At the end of a robot's wrist, this part offers grippers a standard face, ISO 9409-1-50-4-M6, and carries 12 kg with moments up to 54 N m. It bolts to the outside of a housing floor 5 mm thick, which has a 20 mm centring hole and six M5 screws on a 36 mm circle, entering from inside. The tool's face must lie 22.15 mm from that floor. Against the floor sits a plastic light ring, 64 mm inside, 89 mm outside and 7 mm high, which must stay visible from the side and be shielded from knocks by tools. Fifty a year.

Every fit here is round about one axis, so the part is turned from 6061 bar and then drilled.

Without holes it could be bolted neither to the housing nor to a gripper, so the turned body has eleven. In the tool's face, on the 50 mm circle: the pin hole, reamed 8 mm deep, and four M6 threads 9 mm deep, drilled 5 x 11, the first 45 degrees from the pin hole and the others every 90. In the face towards the wrist, on the 36 mm circle: six M5 threads 8.6 mm deep, drilled 4.2 x 10.2, the first 30 degrees from the pin hole and the others every 60.

The tool side follows the standard: a 63 mm boss, a 31.5 mm recess 6 mm deep, four M6 threads on a 50 mm circle and a reamed 6 mm pin hole. The moment is worst about a line through two opposite M6 screws: at 54 N m a third then pulls 54 / (2 x 0.025) = 1080 N, which aluminium threads bear.

Towards the wrist, a 19.96 mm pilot, 4 mm long, centres the part in the floor. Six M5 threads, which end short of the recess, take the screws from inside.

A 63.6 mm neck passes through the light ring. Below it the body widens to 84 mm, which shields the ring's face and leaves its rim in view. The shoulder stands 0.2 mm clear, so the screws clamp metal on metal and never squeeze the plastic.

CAD program (build123d, mm):

```python
"""Tool flange, turned and drilled. The origin is the middle of the tool's face; x points to the pin hole, z points to the wrist, and the housing's floor lies at z = 22.15."""

from collections import defaultdict
from dataclasses import dataclass
from functools import cache
from build123d import *

TOOL = 113.15
LEAD_IN = 0.5
FIT = 0.04
SEAM_FIT = 0.12
SHIM = 0.3  # chosen from 0 to 0.6 on the bench: for the brake's slip torque, and for the 0.4 air gaps of both encoders
BOARD_T = 1.6
BOARD_POST = 18
COLLAR_HIGH = 6.6
TUBE_SCREW_RIM = 3.5
END_LENGTH = 39
LIGHT_RING = (89, 64, 7)
END_PILOT = 20
FLANGE_D = 63
FLANGE_RECESS = 31.5
FLANGE_PCD = 50
FLANGE_PIN = 6


@dataclass(frozen=True)
class Seam:
    """A spigot in a socket, held by a ring of radial countersunk screws."""
    outer: float
    bore: float
    depth: float
    back: float  # from the socket's face to the screws
    screw: str
    count: int
    fit: float = SEAM_FIT

    spigot = property(lambda seam: seam.bore - seam.fit)


SMALL_SEAM = Seam(86, 78, 10, 5.5, "M4x10", 6)


@dataclass(frozen=True)
class Module:
    """One size of joint. z is its axis, with the output below and the cap above; the side branch leaves along x at z = 0."""
    name: str
    radius: float
    nose: float  # to the face of the next link
    gap: float  # between housing and next link, closed by the seal
    top: float
    branch: float
    side: Seam
    output: Seam
    rim: float  # where the slanting rim crosses the axis
    eave: float  # the same for the cap's edge
    # the inside
    flange_t: float
    spigot_wall: float
    gear_size: int
    ratio: int
    gear: tuple  # outside, length, outer ring with the flexspline's brim, circular spline's outside, its length, teeth across
    circles: tuple  # bolt circles of outer ring and circular spline
    screws: tuple  # for these two
    web: float
    stator: tuple  # outside, bore, stack, end winding
    bearing: tuple  # name, bore, outside, width
    tube: tuple  # outside, bore
    shaft_bore: float
    shaft_seal: tuple  # bore, outside, width
    tracks: tuple  # radii of the output and the motor encoder
    pin_r: float
    board: tuple  # outside, hole, radius of the posts
    board_pins: tuple  # the angles of its two dowels
    drive: str  # the board's name
    cap_post: float
    brake_force: float  # of the wave spring on the ratchet, with the middle shim and a dry friction of 0.2
    slip: float  # the torque at the joint to which the brake is shimmed
    torque: tuple  # rated, peak
    amps: tuple  # of the motor, for these
    lead: str  # the motor's wire
    speed: float

    mouth = property(lambda j: j.gap - j.nose)
    room = property(lambda j: j.radius - 4)
    pilot = property(lambda j: j.radius - 5)
    gear_z = property(lambda j: j.flange_t - j.nose)
    gear_seat = property(lambda j: j.gear_z + j.gear[1])
    floor = property(lambda j: j.gear_seat + j.web)
    front_z = property(lambda j: j.floor - 1 - j.bearing[3])
    hub_r = property(lambda j: j.bearing[2] / 2 + 4)
    hub_z = property(lambda j: j.front_z - 2)
    lip_r = property(lambda j: j.bearing[2] / 2 - 2)
    stator_z = property(lambda j: j.floor + 1 + j.stator[3])
    deck = property(lambda j: j.stator_z + j.stator[2] + 0.5)
    rear_z = property(lambda j: j.deck + j.stator[3] + 0.5)
    plate_top = property(lambda j: j.rear_z + j.bearing[3] - 3)
    ratchet_z = property(lambda j: j.plate_top + 6)
    journal_top = property(lambda j: j.ratchet_z - 0.5)
    shaft_top = property(lambda j: j.ratchet_z + COLLAR_HIGH)
    shaft_thread = property(lambda j: j.bearing[1] - 2)
    ring_z = property(lambda j: j.shaft_top + 0.5)
    ring_bore = property(lambda j: j.tube[0] - 1)
    tube_circle = property(lambda j: j.shaft_seal[1] + 2 * TUBE_SCREW_RIM)
    tube_flange = property(lambda j: j.tube_circle + 2 * TUBE_SCREW_RIM)
    wave_spring = property(lambda j: (j.bearing[1] + 12, j.bearing[1] + 2))
    motor_ring = property(lambda j: (2 * j.tracks[1] + 4, 2 * j.tracks[1] - 4))
    ring_shim = property(lambda j: (j.ring_bore + 4, j.ring_bore + 0.1))
    board_z = property(lambda j: j.plate_top + BOARD_POST + SHIM)
    cap_seat = property(lambda j: j.board_z + BOARD_T + j.cap_post)


SMALL = Module("Small", radius=45, nose=52, gap=4, top=59, branch=54, side=SMALL_SEAM, output=SMALL_SEAM, rim=28, eave=38.5,
               flange_t=5, spigot_wall=6, gear_size=17, ratio=100, gear=(80, 32.5, 19, 60, 9, 44), circles=(74, 54), screws=("M3x25", "M3x20"), web=3,
               stator=(60, 38, 13, 3), bearing=("6804", 20, 32, 7), tube=(14, 11), shaft_bore=15, shaft_seal=(18, 24, 3), tracks=(10, 15), pin_r=22.5, board=(78, 15, 35),
               board_pins=(341, 195), drive="Wrist drive board", cap_post=20, brake_force=85, slip=45, torque=(36, 54), amps=(3, 4.5), lead="AWG22 silicone", speed=180)
FLANGE_LENGTH = TOOL - SMALL.nose - END_LENGTH
DRILL_POINT = 0.3  # of the diameter, at 118 degrees
RIGHT = (1, 0, 0)
FAR = (0, 1, 0)
UP = (0, 0, 1)
DOWN = (0, 0, -1)
CUT = Mode.SUBTRACT


@dataclass(frozen=True)
class Drilling:
    """A hole in a piece's own coordinates; depth is that of the full diameter."""
    at: tuple
    along: tuple
    d: float
    depth: float
    tap: float = 0
    tap_depth: float = 0
    pitch: float = 0
    countersink: float = 0
    counterbore: tuple = ()
    ream: bool = False


AT, HOLES, BODY, PLACE, SCREWS, JOINS = defaultdict(list), defaultdict(list), {}, {}, {}, []


def spot(at, z=UP, x=None):
    """A place whose z axis points the given way."""
    return Location(Plane(at, x or (FAR if abs(Vector(z).X) > 0.99 else Vector(RIGHT) - Vector(z) * Vector(z).X), z))


def outline(points, plane=Plane.XY):
    """A closed sketch through points; a third number rounds that corner."""
    with BuildSketch(plane) as sketch:
        Polygon(*[p[:2] for p in points], align=None)
        for x, y, r in (p for p in points if len(p) == 3):
            fillet(sketch.vertices().sort_by_distance((x, y, 0))[0], r)
    return sketch.sketch


def turn(profile, mode=Mode.ADD):
    """Revolves (radius, z) points about z."""
    revolve(outline(profile, Plane.XZ), Axis.Z, mode=mode)


def drill(name):
    """Cuts the holes that are listed for a piece."""
    tools = []
    for h in HOLES[name]:
        r = h.d / 2
        if h.tap:
            mouth = [(h.tap / 2, 0), (h.tap / 2, h.tap_depth), (r, h.tap_depth)]
        elif h.countersink:
            mouth = [(h.countersink / 2 + 1, -1), (r, h.countersink / 2 - r)]
        elif h.counterbore:
            mouth = [(h.counterbore[0] / 2, 0), (h.counterbore[0] / 2, h.counterbore[1]), (r, h.counterbore[1])]
        else:
            mouth = [(r, 0)]
        section = outline([(0, mouth[0][1]), *mouth, (r, h.depth), (0, h.depth + DRILL_POINT * h.d)], Plane.XZ)
        tools.append(spot(h.at, h.along) * Rot(0, 0, 40) * revolve(section, Axis.Z, mode=Mode.PRIVATE))
    if tools:
        add(tools, mode=CUT)


def turned_piece(name, profile):
    with BuildPart() as piece:
        turn(profile)
        drill(name)
    return piece.part


HOLES["Brake bracket"].append(Drilling((0, 0, 12), DOWN, 4, 5, ream=True))  # for another piece, not the tool flange
# in the tool's face the pin hole and four M6 threads for the gripper; in the face towards the wrist six M5 threads for the housing's screws
HOLES["Tool flange"].append(Drilling((FLANGE_PCD / 2, 0, 0), UP, FLANGE_PIN, 8, ream=True))
HOLES["Tool flange"] += [Drilling(tuple((Rot(0, 0, a) * Pos(FLANGE_PCD / 2, 0, 0)).position), UP, 5, 11, tap=6, tap_depth=9, pitch=1) for a in range(45, 360, 90)]
HOLES["Tool flange"] += [Drilling(tuple((Rot(0, 0, a) * Pos(36 / 2, 0, FLANGE_LENGTH)).position), DOWN, 4.2, 10.2, tap=5, tap_depth=8.6, pitch=0.8) for a in range(30, 360, 60)]
TOOL_FLANGE_PROFILE = [(0, 6), (FLANGE_RECESS / 2, 6), (FLANGE_RECESS / 2, LEAD_IN), (FLANGE_RECESS / 2 + LEAD_IN, 0), (FLANGE_D / 2 - LEAD_IN, 0), (FLANGE_D / 2, LEAD_IN), (FLANGE_D / 2, 7),
                       (37, 7), (42, 12), (42, FLANGE_LENGTH - LIGHT_RING[2] - 0.2), (LIGHT_RING[1] / 2 - 0.2, FLANGE_LENGTH - LIGHT_RING[2] - 0.2), (LIGHT_RING[1] / 2 - 0.2, FLANGE_LENGTH),
                       ((END_PILOT - FIT) / 2, FLANGE_LENGTH), ((END_PILOT - FIT) / 2, FLANGE_LENGTH + 3.5), (END_PILOT / 2 - LEAD_IN, FLANGE_LENGTH + 4), (0, FLANGE_LENGTH + 4)]


@cache
def make_tool_flange():
    return turned_piece("Tool flange", TOOL_FLANGE_PROFILE)


result = make_tool_flange()
```
